Pipe is gripped between a moving hook and this fixed jaw, which sits on a pipe wrench's aluminium handle.

Datum: the corner where the handle's seat meets two lips square to it. Heights are above the seat, lengths run from the lips toward the mouth; mm.

- Seat: 32.5 long, head 26 thick; corner radius 1.
- Slot in the seat: 8 wide, cut by a 40 diameter disc, 13.5 deep at length 23.5. A 4.1 rivet hole crosses it there, 6.5 below the seat.
- A spring hook fills the slot up to length 8.
- Hook's teeth when shut: 3 pitch, tips 8.5 and roots 9.7 high at the lips, rising 5° toward the mouth.
- The hook's shank, 13 thick, passes between the lips (gap 13.4, with corners rounded 2 that leave about 11 at the lips' faces). It must stop on this jaw 1.2 beyond the lips.
- Proof load: about 45 kN onto the seat, 32 kN toward the lips.
- Teeth: 55 HRC or more.
- 50,000 a year.

Hard teeth and 45 kN call for steel: 42CrMo4, drop forged, milled, drilled, then hardened to 55 HRC, ground and oiled. The block is 24 mm thick and covers the seat's length, which spreads the clamping force over about 500 mm², or 90 MPa on the aluminium.

The lips are small, so the sideways load should not rest on them alone. A nose 1.2 mm high, about 10 mm wide at its filleted base, reaches between them and stops the shank steel on steel. Its base clears the gap's rounded edges; with a base 13 mm wide, the feet of its fillets would foul them and hold the block about 0.1 mm off the lips.

A 7.8 mm tongue enters the slot. It follows the cutter's curve with 0.8 mm to spare and ends at length 9, clear of the spring. Its 4.2 mm hole is looser than the handle's, so the rivet keeps the jaw in place and the seat carries the load.

The teeth match the hook's 3 mm pitch and lean toward the mouth. Their face rises only 2.5° from the seat, so the gap widens by 2.5° toward the mouth and lets pipe in. Tooth roots have a 0.5 mm radius.

The part in FreeCAD (millimetres):

```python
"""Heel jaw.

The origin is the corner of seat and lips. Heights above the seat run to -x, lengths toward the mouth to -y; z = 0 is the middle plane.
SEAT places this corner in the handle's axes, in which FACE_X and FIRST_ROOT give the hook's teeth.
"""

import math

import FreeCAD as App
import Part
from FreeCAD import Vector

Z = Vector(0, 0, 1)

TEETH, TOOTH_PITCH, TOOTH_LEAN, TOOTH_ROOT_R, GULLET_W = 11, 3, 35, 0.5, 6
FACE_X = -53.3
FIRST_ROOT = -17.8
JAW_T = 24
FORGE_DRAFT = 5
SEAT_ANGLE = 5
JAW_SPLAY = 2.5
SEAT = App.Placement(Vector(-44.8, -15.5, 0), App.Rotation(Z, SEAT_ANGLE))
HEEL_L, HEEL_H, HEEL_CHAMFER = 32.5, 11.5, 0.9
NOSE_H, NOSE_L, NOSE_FLAT, NOSE_W, NOSE_R = 1.2, 7, 5, 9, 2  # the nose on its inner end stops the hook's rocking; its fillets clear the gap's rounded edges
HEEL_TEETH = (
    SEAT.inverse()
    * App.Placement(Vector(FACE_X + 0.15, FIRST_ROOT + 2, 0), App.Rotation(Z, 180 + JAW_SPLAY))
    * App.Placement(Vector(0, TEETH * TOOTH_PITCH, 0), App.Rotation())
)
RIVET_AT = (6.5, -23.5)
TONGUE_HOLE = 4.2
SLOT_D, SLOT_W, SLOT_DEPTH = 40, 8, 13.5
SLOT_AT = (SLOT_DEPTH - SLOT_D / 2, RIVET_AT[1])
TONGUE_R, TONGUE_T, TONGUE_L, TONGUE_FILLET = SLOT_D / 2 - 0.8, SLOT_W - 0.2, 23.5, 0.2


def prism(points, direction):
    """The closed polygon through the points, extruded."""
    return Part.Face(Part.makePolygon(points + points[:1])).extrude(direction)


def gullets(place, count):
    """The gaps between the teeth of a jaw that faces +x, from the root of the first."""
    box = Part.makeBox(2 * GULLET_W, GULLET_W, 2 * JAW_T, Vector(0, 0, -JAW_T))
    upright = [e for e in box.Edges if abs(e.CenterOfMass.z) < 0.1]
    gullet = box.makeFillet(TOOTH_ROOT_R, upright)
    gaps = []
    for k in range(count):
        gap = gullet.copy()
        gap.Placement = place * App.Placement(
            Vector(0, -k * TOOTH_PITCH, 0), App.Rotation(Z, -TOOTH_LEAN)
        )
        gaps.append(gap)
    return gaps


def tongue_disc(thickness):
    """The disc that the heel jaw's tongue is a part of: it follows the slot in the handle, and its rim has draft."""
    centre = Vector(*SLOT_AT, 0)
    rim_r = TONGUE_R - thickness / 2 * math.tan(math.radians(FORGE_DRAFT))
    half = Part.makeCone(TONGUE_R, rim_r, thickness / 2, centre, Z)
    half.rotate(centre, Z, 180)  # keeps the seam off the tongue's rim
    return half.fuse(half.mirror(Vector(0, 0, 0), Z))


end = [(0, JAW_T / 2), (0, NOSE_W / 2), (NOSE_H, NOSE_FLAT / 2)]
outline = [(-HEEL_L, -JAW_T / 2), (-HEEL_L, JAW_T / 2), *end, *[(y, -z) for y, z in end[::-1]]]
nose = prism([Vector(0, y, z) for y, z in outline], Vector(-NOSE_L, 0, 0))
nose_edges = [
    e
    for e in nose.Edges
    if abs(e.CenterOfMass.y) < 0.1 and abs(e.CenterOfMass.z) < NOSE_W / 2 + 0.1
]
nose = nose.makeFillet(NOSE_R, nose_edges)
block = Part.makeBox(HEEL_H, HEEL_L, JAW_T, Vector(-HEEL_H, -HEEL_L, -JAW_T / 2))
corner = prism(
    [
        Vector(-HEEL_CHAMFER - 3, 3, -JAW_T),
        Vector(3, -HEEL_CHAMFER - 3, -JAW_T),
        Vector(3, 3, -JAW_T),
    ],
    Vector(0, 0, 2 * JAW_T),
)
room = Part.makeBox(SLOT_D, TONGUE_L, JAW_T, Vector(0, -HEEL_L, -JAW_T / 2))

heel = nose.fuse(block).removeSplitter().cut(corner)
heel = heel.fuse(tongue_disc(TONGUE_T).common(room)).removeSplitter()
tongue_edges = [
    e
    for e in heel.Edges
    if abs(e.CenterOfMass.x) < 0.1
    and 1 - HEEL_L < e.CenterOfMass.y < -1
    and abs(e.CenterOfMass.z) < SLOT_W / 2
]
heel = heel.makeFillet(TONGUE_FILLET, tongue_edges)
for gullet in gullets(HEEL_TEETH, TEETH + 1):
    heel = heel.cut(gullet)

rivet_hole = Part.makeCylinder(TONGUE_HOLE / 2, JAW_T, Vector(*RIVET_AT, -JAW_T / 2))
result = heel.cut(rivet_hole).removeSplitter()
Part.show(result)
```
